- Ties a row of thin hollow cooling fins together at one end, so that a knock on one is shared by the rest.
- The row: 17 vertical fins at 40 mm pitch, each 11 mm wide and 215 mm deep, of 1 mm steel sheet. Their closed ends are flat and level.
- The piece lies across those ends, square to the fins, with its middle on the ninth fin and its axis 60 mm in from the tips. One goes on top and one underneath.
- The fins' side faces must stay free to spring as the oil inside swells.
- Room underneath: the tank's feet lie 15 mm below the fins. A 26 mm socket, centred 20 mm in from the tips, comes down between the fins.
- Oil pressure acts alike on both sides of a fin, so it gives no sideways pull. Handling knocks are not specified.
- Outdoors, painted surroundings.
- 1,000 a year.

Each fin is held only at its root, 215 mm from its tip, and is easily pushed sideways. A straight rod welded to all 17 links them. It touches only their closed ends, so the side faces can still spring.

Round S235 bar of 6 mm is used. Under the fins it takes 6 of the 15 mm above the feet and leaves 9. Its edge is 57 mm from the tips, and the socket reaches 20 + 13 = 33 mm, so 24 mm stays clear.

When one fin is pushed, the rod works as a strut between neighbours. Its free length there is 40 - 11 = 29 mm, a slenderness of 29/(6/4) = 19, so it will not buckle before it yields.

The outer faces of the end fins are 16 × 40 + 11 = 651 mm apart. At 656 mm the rod stands 2.5 mm past each, which gives the last welds a full seat.

It is sawn to length, with 0.3 mm chamfers at the ends.

CAD program (CadQuery, mm):

```python
"""Rear fin rod."""

import cadquery as cq

REAR_WALL_H = 625
REAR_FINS = {"count": 17, "pitch": 40, "depth": 215, "height": REAR_WALL_H, "width": 11, "sheet": 1}  # sized for the oil's swell
FIN_ROD_D = 6
FIN_ROD_END = 8


def fin_rod_length(fins):
    return (fins["count"] - 1) * fins["pitch"] + 2 * FIN_ROD_END


d = FIN_ROD_D
length = fin_rod_length(REAR_FINS)
edge = 0.3

result = (
    cq.Workplane("XY")
    .cylinder(length, d / 2)
    .edges("%CIRCLE")
    .chamfer(edge)
)
```
